- Guides a sliding support post up through a robot's closed body. Water that runs down the post must not get in.
- Datum: post axis, and the top of the floor's pad.
- Post: polished stainless tube, 50 mm in diameter.
- The pad is 2.66 thick with a 66 mm hole. The deck's underside is at 178.9, its top at 180.1, its hole 61 mm.
- Four M5 screws from below and four from above, each on a 78 mm circle. Soft rubber rings 2 mm thick, squeezed to 1.7, seal against both sheets.
- An end plate stands 48 mm from the axis. Its rim, just under the deck, comes to 36.3 mm.
- The post's buffer strikes the guide's lower end with 660 N. Side drag of 330 N acts up to 333 mm below that end.
- When the post drops, a 100 mm collar on it comes down on the guide's upper end. It must stay clear of the deck's screw heads, which are 2.75 mm high.
- Muddy water, grit, sun on the top.
- 80 a year.

I make the guide one piece from floor to deck, so the wet post runs in its own tube. Acetal slides on steel without grease and takes up little water. Plain acetal chalks and cracks in the sun, and the nose stands in it, so I choose a UV-stabilised grade, and the program's first line names it. At 80 a year it is turned from bar.

- The bore is 50.8 mm at both ends, 40 mm long each, and relieved to 54 mm between. Side drag puts 330 × 499 / 146 = 1.1 kN on the lower bearing, about 0.6 MPa.
- Flanges 90 mm across and 20 mm thick take M5 threads 15 mm deep. The holes are blind, so no water follows a screw. Between the flanges the body is waisted to 64 mm.
- A land 1.7 mm high at each end bears on the sheet and sets the rubber's squeeze.
- A 65.6 mm spigot locates the foot. The 58 mm nose stands 3.5 mm above the deck, with a cone that finds the deck's hole.
- A flat 35 mm from the axis clears the rim.

CAD program (FreeCAD, mm):

```python
"""Post guide, turned from UV-stabilised acetal bar."""

import math

import FreeCAD as App
import Part
from FreeCAD import Vector

THIN = 1.21
HEAVY = 2.66
PITCH = {3: 0.5, 4: 0.7, 5: 0.8, 6: 1, 8: 1.25, 10: 1.5}
DRILL_POINT = 0.3  # length of a drill's point, in diameters
DECK_Z = 524
TUB_Z = 340
UNDER_DECK = DECK_Z - THIN
FLOOR_Z = TUB_Z + THIN
GUIDE_BORE, GUIDE_WAIST, GUIDE_D, GUIDE_FLANGE, GUIDE_PCD = 50.8, 64, 90, 20, 78
GUIDE_LAND, GUIDE_RELIEF_D = 40, 54  # the post bears at both ends of its guide
FLOOR_HOLE, FLOOR_PLAY = 66, 0.4  # the guide's spigot stands in the floor's pad
GUIDE_FLAT = 35  # the upper flange clears the end plate's rim
GUIDE_THREAD, GUIDE_PILOT = 15, 17  # blind M5, so that no water follows a screw into the body; the pilot's depth is that of its full diameter
GUIDE_NOSE_D, GUIDE_NOSE_Z = 58, DECK_Z + 3.5  # stands through the deck, clear of the screw heads
NOSE_LEAD = 1.5
GUIDE_GAP = 1.7
LOWER_LAND, UPPER_LAND = 70, 65  # these bear on the sheets, and set the rubber's squeeze
GUIDE_Z = FLOOR_Z + HEAVY
GUIDE_H = UNDER_DECK - GUIDE_Z


def polar(r, angle):
    return r * math.cos(math.radians(angle)), r * math.sin(math.radians(angle))


def circle_of(d, count=4, start=45):
    return [polar(d / 2, start + 360 * k / count) for k in range(count)]


def turned(*points):
    """Half section of a round piece, as (diameter, z)."""
    corners = [Vector(d / 2, 0, z) for d, z in points]
    return Part.Face(Part.makePolygon(corners + corners[:1]))


def blind_hole(d, tapped, depth):
    """A thread along +z, and its tap drill down to the point."""
    drill = d - PITCH[d]
    section = turned((0, 0), (d, 0), (d, tapped), (drill, tapped), (drill, depth - DRILL_POINT * drill), (0, depth))
    return section.revolve(Vector(0, 0, 0), Vector(0, 0, 1), 360)


def spool(height, waist, inside):
    """A guide from floor to deck with a land and a flange at each end, tapped 4 x M5; z = 0 is the lower land."""
    low, high = GUIDE_GAP, height - GUIDE_GAP
    section = turned((LOWER_LAND, 0), (LOWER_LAND, low), (GUIDE_D, low), (GUIDE_D, low + GUIDE_FLANGE), (waist, low + GUIDE_FLANGE),
                     (waist, high - GUIDE_FLANGE), (GUIDE_D, high - GUIDE_FLANGE), (GUIDE_D, high), (UPPER_LAND, high), (UPPER_LAND, height), *inside)
    body = section.revolve(Vector(0, 0, 0), Vector(0, 0, 1), 360)
    hole = blind_hole(5, GUIDE_THREAD, GUIDE_PILOT + DRILL_POINT * (5 - PITCH[5]))
    holes = []
    for z, turn in ((low, 0), (high, 180)):
        for x, y in circle_of(GUIDE_PCD):
            place = App.Placement(Vector(x, y, z), App.Rotation(Vector(1, 0, 0), turn))
            holes.append(hole.transformed(place.toMatrix()))
    return body.cut(holes)


top, spigot, low, high = GUIDE_NOSE_Z - GUIDE_Z, FLOOR_HOLE - FLOOR_PLAY, GUIDE_LAND - HEAVY, GUIDE_NOSE_Z - GUIDE_Z - GUIDE_LAND
nose = [(GUIDE_NOSE_D, GUIDE_H), (GUIDE_NOSE_D, top - 2 * NOSE_LEAD), (GUIDE_NOSE_D - 2 * NOSE_LEAD, top), (GUIDE_BORE + 1, top), (GUIDE_BORE, top - 0.5)]
bore = [(GUIDE_BORE, high), (GUIDE_RELIEF_D, high), (GUIDE_RELIEF_D, low), (GUIDE_BORE, low), (GUIDE_BORE, 1 - HEAVY), (GUIDE_BORE + 1, -HEAVY)]
foot = [(spigot - 1, -HEAVY), (spigot, 0.5 - HEAVY), (spigot, 0)]
guide = spool(GUIDE_H, GUIDE_WAIST, nose + bore + foot)
flat_h = GUIDE_GAP + GUIDE_FLANGE + 1
guide = guide.cut(Part.makeBox(GUIDE_D, GUIDE_D, flat_h, Vector(-GUIDE_D / 2, GUIDE_FLAT, GUIDE_H - flat_h)))

result = guide
Part.show(result)
```
